Design the rocker that carries a drive wheel ahead of its pivot and a caster behind it. Each robot has a left and a right one; 600 a year, ideally one drawing.

Datum: wheel axle, x aft, z up, mm. At the axle a gearbox seats from inboard (pilot 80 × 5, four M8 on 100) and a hub housing from outboard (spigot 80 × 7, same screws). The pivot sleeve passes through at (200,−30): 42 across, four M6 on 54. A 10 thick steel caster plate is welded under the tail, its top at z=+10. It starts at x=272, and the swivel axis is at x=340, 41 inboard of the arm's inner face.

The arm swings ±3°. It must clear a cross wall at x=254 to 262 with its top at z=0, and the floor plate at z=−70. Its nose lands on a buffer at x=−115, top at z=−55. The wheel carries 1,140 N. The caster carries 2,400 N in a stop, trailing 26.

All the interfaces lie in one upright plane, so the arm is a flat plate: S355, laser-cut, both bores finished in one set-up so that axle and pivot stay parallel. It is 15 mm thick because the two pilots fill 12 mm of the axle bore from opposite sides. With lead-ins at both mouths, the same plate serves left and right.

The tail must climb over the cross wall, and that throat is the weak spot. I give it R20 and raise the top edge to 56 mm above the axle, leaving a neck about 40 to 45 mm deep. With the caster trailing aft, bending is about 55 MPa. The 48 mm offset from the plate's middle adds about 45 MPa of shear, so about 100 MPa together. At full swing the throat still clears the wall by 5 mm.

The nose's underside is 37.7 mm below the axle, so it meets its buffer at 3°. The fatigue of the cut edge is to be tested.

CAD program (OpenSCAD, mm):

```openscad
// Swing arm. The same plate serves both sides; y is up from the axle.

$fn = 128;
eps = 0.01;

CLEARANCE_M6 = 6.6;
CLEARANCE_M8 = 9;
LEAD_IN = 0.5;  // chamfer of bores and shaft ends
FLOOR_GAP = 20;
BASE_T = 10;
DECK_Z = 100;
BASE_Z = FLOOR_GAP + BASE_T;
WHEEL_D = 200;
AXLE_Z = WHEEL_D / 2;
ARM_T = 15;
PIVOT_X = 200;
PIVOT_Z = 70;
SWING = 3;
GEARBOX_PILOT = 80;
GEARBOX_SCREWS = circle_of(100, 4, 45);
BUFFER_D = 30;
BUFFER_H = 15;
NOSE_BUFFER_X = -115;
NOSE_GAP = (abs(NOSE_BUFFER_X - PIVOT_X) + BUFFER_D / 2) * tan(SWING);
NOSE_Z = round((BASE_Z + BUFFER_H + NOSE_GAP) * 10) / 10;
MOUNT_T = 10;
MOUNT_TOP = DECK_Z + MOUNT_T;
// the arm's tail reaches over the cross wall, and the caster's load bends it at this throat
THROAT_X = 240;
THROAT_R = 20;
ARM_CORNER_R = 4;
// x, and height over the floor
ARM_OUTLINE = [
    [-140, NOSE_Z], [-95, NOSE_Z], [-55, 50], [130, 50], [172, 38], [228, 38],
    [THROAT_X, 52], [THROAT_X, MOUNT_TOP], [335, MOUNT_TOP], [335, 122],
    [262, 156], [130, 132], [55, 150], [-55, 150], [-140, 85]
];
SLEEVE_D = 42;
SLEEVE_SCREWS = circle_of(54, 4, 45);
ARM_PIVOT = [PIVOT_X, PIVOT_Z - AXLE_Z];

function polar(r, angle) = r * [cos(angle), sin(angle)];

function circle_of(d, count, first = 0) =
    [for (k = [0 : count - 1]) polar(d / 2, first + 360 * k / count)];

function unit(v) = v / norm(v);

// Arc of radius r that rounds corner b between its neighbours a and c.
function corner_arc(a, b, c, r) =
    let (
        u = unit(a - b),
        v = unit(c - b),
        half = acos(u * v) / 2,
        centre = b + unit(u + v) * r / sin(half),
        start = b + u * r / tan(half) - centre,
        first = atan2(start[1], start[0]),
        turn = -sign(cross(u, v)) * (180 - 2 * half),
        steps = max(2, ceil($fn * abs(turn) / 360))
    )
    [for (k = [0 : steps]) centre + polar(r, first + turn * k / steps)];

module outline() {
    n = len(ARM_OUTLINE);
    throat = [THROAT_X, MOUNT_TOP];
    translate([0, -AXLE_Z])
        polygon([
            for (i = [0 : n - 1])
                let (p = ARM_OUTLINE[i])
                each corner_arc(
                    ARM_OUTLINE[(i + n - 1) % n], p, ARM_OUTLINE[(i + 1) % n],
                    p == throat ? THROAT_R : ARM_CORNER_R
                )
        ]);
}

// Through holes square to the plate.
module holes(points, d) {
    for (p = points)
        translate([p[0], p[1], -eps])
            cylinder(d = d, h = ARM_T + 2 * eps);
}

// Bored through hole with a lead-in at both mouths.
module seat(point, d, z0, z1) {
    translate(point)
        rotate_extrude()
            polygon([
                [0, z0 - eps],
                [d / 2 + LEAD_IN + eps, z0 - eps],
                [d / 2, z0 + LEAD_IN],
                [d / 2, z1 - LEAD_IN],
                [d / 2 + LEAD_IN + eps, z1 + eps],
                [0, z1 + eps]
            ]);
}

module arm() {
    difference() {
        linear_extrude(ARM_T) outline();
        seat([0, 0, 0], GEARBOX_PILOT, 0, ARM_T);
        seat([ARM_PIVOT[0], ARM_PIVOT[1], 0], SLEEVE_D, 0, ARM_T);
        holes(GEARBOX_SCREWS, CLEARANCE_M8);
        holes([for (p = SLEEVE_SCREWS) ARM_PIVOT + p], CLEARANCE_M6);
    }
}

arm();
```
